An aluminium bracket carrying a picker's swinging head sits on the end of a steel shaft, and this part keeps it from working off. The bracket's bore is 30 mm, with a keyway 8 mm wide and 3.3 mm deep and, opposite it, a 2 mm clamping slit, both open at the front face. The shaft ends 1 mm inside the bracket's front face and has an M10 thread in its centre, 20.5 mm deep. Stopping the carriage pulls the bracket off the shaft with about 300 N, many times a day, and the bracket must stay tight against the shoulder behind it. The beam's face passes 50 mm from the shaft axis. Make 300 a year.

The part has to bridge a 30 mm bore and press on the aluminium round it. A 42 mm disc with 0.5 mm chamfers bears on a ring from 30 to 41 mm, about 575 mm² without the keyway and the slit. At 10 kN of screw load that is 17 MPa, which the bracket carries easily.

Because the shaft stops 1 mm short, the disc clamps the bracket and never the shaft. It therefore bends like a small bridge. Across a diameter, half of 10 kN at 7.1 mm gives about 36 N m; at 6 mm thick the section sees 35,500 / 189 = 190 MPa, so the screw is tightened to about 10 kN and not to its own limit. Half the clamp load still exceeds the 300 N pull more than sixteen times.

The bore is 10.5 mm for the M10 screw. It is turned from C45 bar, which is stronger than mild steel, then tumbled and blackened.

The model, in build123d:

```python
"""End washer."""

import math
from build123d import *

LEAD = 0.5  # lead-in chamfer of bores and shaft ends
END_WASHER_STEPS, END_WASHER_BORE = [(42, 6)], 10.5  # it holds the bracket against the shaft's collar


def outline(points):
    """A face from corners (a, b) or (a, b, radius)."""
    face = Face(Wire.make_polygon([p[:2] for p in points]))
    for p in points:
        if len(p) > 2:
            face = face.fillet_2d(p[2], [min(face.vertices(), key=lambda v: math.dist((v.X, v.Y), p[:2]))])
    return face if face.normal_at().Z > 0 else -face


def contour(steps, inside=False):
    """(radius, z) along a row of (diameter, length) steps, with a lead-in on each free corner."""
    points, z, out = [], 0, -1 if inside else 1
    for k, (d, length) in enumerate(steps):
        drops = [out * (d - steps[n][0]) / 2 if 0 <= n < len(steps) else 9 for n in (k - 1, k + 1)]
        grooved = [0 < n < len(steps) - 1 and steps[n][0] < min(steps[n - 1][0], steps[n + 1][0]) and steps[n][1] < 5 for n in (k - 1, k + 1)]
        first, last = (LEAD if drop > LEAD + 0.1 and not groove else 0 for drop, groove in zip(drops, grooved))
        points += [(d / 2 - out * first, z), (d / 2, z + first)] if first else [(d / 2, z)]
        z += length
        points += [(d / 2, z - last), (d / 2 - out * last, z)] if last else [(d / 2, z)]
    return points


def height(steps):
    return sum(length for _, length in steps)


def turned(steps, bore=None):
    """The half section of a turned piece along z; bore is one diameter or steps."""
    inner = contour(bore if isinstance(bore, list) else [(bore, height(steps))], True) if bore else [(0, 0), (0, height(steps))]
    return Plane.XZ * outline(contour(steps) + inner[::-1])


with BuildPart() as part:
    revolve(turned(END_WASHER_STEPS, END_WASHER_BORE), Axis.Z)

result = part.part
```
